- End plate that holds one end of a cooling coil and stops air from slipping round it. 3,000 a year; cold and wet.
- Datum: x from the case's middle, y from its front face, z upwards from the lower edge of its mounting flange. The fins begin at x -167.
- Fourteen tubes, 7.94 mm outside when laced in, then expanded to 8.2. Seven at y 44.6 from z 415.05 down, seven at y 22.6 from z 402.35 down, all at 25.4 pitch.
- Wall behind: from y 99, z 440 it slopes forward by 11° going down. M4 screws come through it from behind at x -159.5, 25 and 150 mm down the slope.
- Front panel's back at y 1, with 4 mm foam on it from x -179 to -167, z 245.5 to 419.5; squeeze it 25 to 40%.
- Top cover: 4 mm rivets at y 23.6 and 45.6, z 432.
- Below: a baffle at z 240.5; a pan whose front, at y 4.6 to 5.6, rises to z 245 (from x -166 inwards to z 255, leaning forward), and whose back climbs the slope to z 264.
- Load: half a 1.6 kg coil at 5 g, 39 N.

The plate has to close the gap between a sloping wall and an upright panel, so its web is a wedge: its rear edge follows the 11° slope and its front edge is upright. It is 1.0 mm galvanised steel, punched and folded; 39 N is a small load for it.

A foot turned in behind the fins lies flat on the slope, with two 5.4 mm holes for pressed-in M4 nuts, so the screws can be driven from behind. Turned this way it leaves the outer side free for the tube ends. The tube holes are 8.15 mm: the tubes slide in, and grip once expanded.

At the front a 14 mm lip turns outwards, its face at y 3.8. The foam is left 2.8 mm of its 4, a squeeze of 30%.

The web ends at z 241, just over the baffle. Its lower rear corner is cut away and the foot stops about 8 mm above the pan's back. Cut edges are bare and rely on the zinc beside them, a cheaper choice than stainless.

The part in CadQuery (millimetres):

```python
"""Evaporator left plate."""

from math import cos, radians, sin, tan
import cadquery as cq

SHEET = 1.0  # every bend has an inside radius of one thickness
RIVET_HOLE = 4.1
M4_NUT_HOLE = 5.4
SUPPLY_AT = (8, 332.5)
RIB_OFFSET = 97
RIB_WIDTH = 20
RIB_DEPTH = 0.8
RIB_GAP = 2 * RIB_OFFSET - RIB_WIDTH
COIL_SEAL = 4
FOAM_SQUEEZE = 0.3
WALL_Y = 99
KNEE_Z = 440
SLOPE_ANGLE = 11
TUBE_PITCH = 25.4
COLLAR = 8.15
ROW_PITCH = TUBE_PITCH * sin(radians(60))
COIL_DEPTH, FIN_MARGIN = 44, 8
FIN_PITCH = 2
PACK_FINS = 25
PACKS = 7
COIL_LENGTH = PACKS * PACK_FINS * FIN_PITCH
COIL_RIM = 14
COIL_FOOT = 15
COIL_SCREW = 7.5
EVAPORATOR_TUBES = 14
EVAPORATOR_LIP, EVAPORATOR_LOW = SHEET + COIL_SEAL * (1 - FOAM_SQUEEZE), 241  # its end plates' front face and lower edge
PAN_FRONT, CATCH_GAP = EVAPORATOR_LIP + RIB_DEPTH, 6  # pan and coil cover stand behind the panel's ribs; drops fall between the pan's front and the fins
EVAPORATOR_AT = (SUPPLY_AT[0] - COIL_LENGTH / 2, PAN_FRONT + SHEET + CATCH_GAP, SUPPLY_AT[1])
COVER_RIVET_Y = (12, 34)
COVER_RIVET_Z = 8
EVAPORATOR_SCREW_DOWN = (25, 150)
PAN_RIM = 245
PAN_BACK = 264

SLOPE = cq.Plane(
    origin=(0, WALL_Y, KNEE_Z),
    xDir=(1, 0, 0),
    normal=(0, -cos(radians(SLOPE_ANGLE)), sin(radians(SLOPE_ANGLE))),
)  # the slope's cold face; its y runs up to the knee


def wall_y(z):
    return WALL_Y - (KNEE_Z - z) * tan(radians(SLOPE_ANGLE))


def down_slope(z):
    return (KNEE_Z - z) / cos(radians(SLOPE_ANGLE))


def slope_yz(down, off=0):
    return SLOPE.toWorldCoords((0, -down, off)).toTuple()[1:]


def fin_height(tubes):
    return (tubes - 1) * TUBE_PITCH / 2 + 2 * FIN_MARGIN


def tube_centres(tubes):
    """From the top down, the rear row first: the order in which they are joined."""
    return [((COIL_DEPTH + (-1) ** k * ROW_PITCH) / 2, ((tubes - 1) / 2 - k) * TUBE_PITCH / 2) for k in range(tubes)]


CAP_Z = round(EVAPORATOR_AT[2] + fin_height(EVAPORATOR_TUBES) / 2 + 1)


def folded(plane, flange, leg, length, t=SHEET):
    """A folded sheet with its outer corner on the plane's origin, the flange along -x and the leg along +y."""
    return (
        cq.Workplane(plane)
        .moveTo(-flange, 0)
        .lineTo(-2 * t, 0)
        .tangentArcPoint((0, 2 * t), relative=False)
        .lineTo(0, leg)
        .lineTo(-t, leg)
        .lineTo(-t, 2 * t)
        .tangentArcPoint((-2 * t, t), relative=False)
        .lineTo(-flange, t)
        .close()
        .extrude(length)
    )


x, y, z = EVAPORATOR_AT
top, bottom = down_slope(CAP_Z + COIL_RIM) + 1, down_slope(PAN_BACK) - 8
lip, low, high = EVAPORATOR_LIP, EVAPORATOR_LOW, slope_yz(top, 5)[1]

# The web, with its tube and cover rivet holes
web = (
    cq.Workplane("YZ", origin=(x - SHEET, 0, 0))
    .polyline([
        (lip + 2, low),
        (wall_y(low) - 9, low),
        slope_yz(bottom, 8),
        slope_yz(bottom, 2),
        slope_yz(top, 2),
        slope_yz(top, 5),
        (lip + 2, high),
    ])
    .close()
    .pushPoints([(y + a, z + b) for a, b in tube_centres(EVAPORATOR_TUBES)])
    .circle(COLLAR / 2)
    .pushPoints([(y + a, CAP_Z + COVER_RIVET_Z) for a in COVER_RIVET_Y])
    .circle(RIVET_HOLE / 2)
    .extrude(SHEET)
)

# The front lip
rim_start, rim_end = PAN_RIM + 1, SUPPLY_AT[1] + RIB_GAP / 2
rim = folded(cq.Plane(origin=(x, lip, rim_start)), COIL_RIM, 10, rim_end - rim_start)

# The foot on the slope, with its clinch nut holes
foot_plane = cq.Plane(
    origin=SLOPE.toWorldCoords((x - SHEET, -bottom, 0)),
    xDir=(-1, 0, 0),
    normal=SLOPE.yDir,
)
foot = folded(foot_plane, COIL_FOOT + SHEET, 5, bottom - top)
nut_x = SUPPLY_AT[0] - (COIL_LENGTH / 2 - COIL_SCREW)
nut_holes = (
    cq.Workplane(SLOPE)
    .pushPoints([(nut_x, -d) for d in EVAPORATOR_SCREW_DOWN])
    .circle(M4_NUT_HOLE / 2)
    .extrude(3, both=True)
)

result = web.union(rim).union(foot.cut(nut_holes))
```
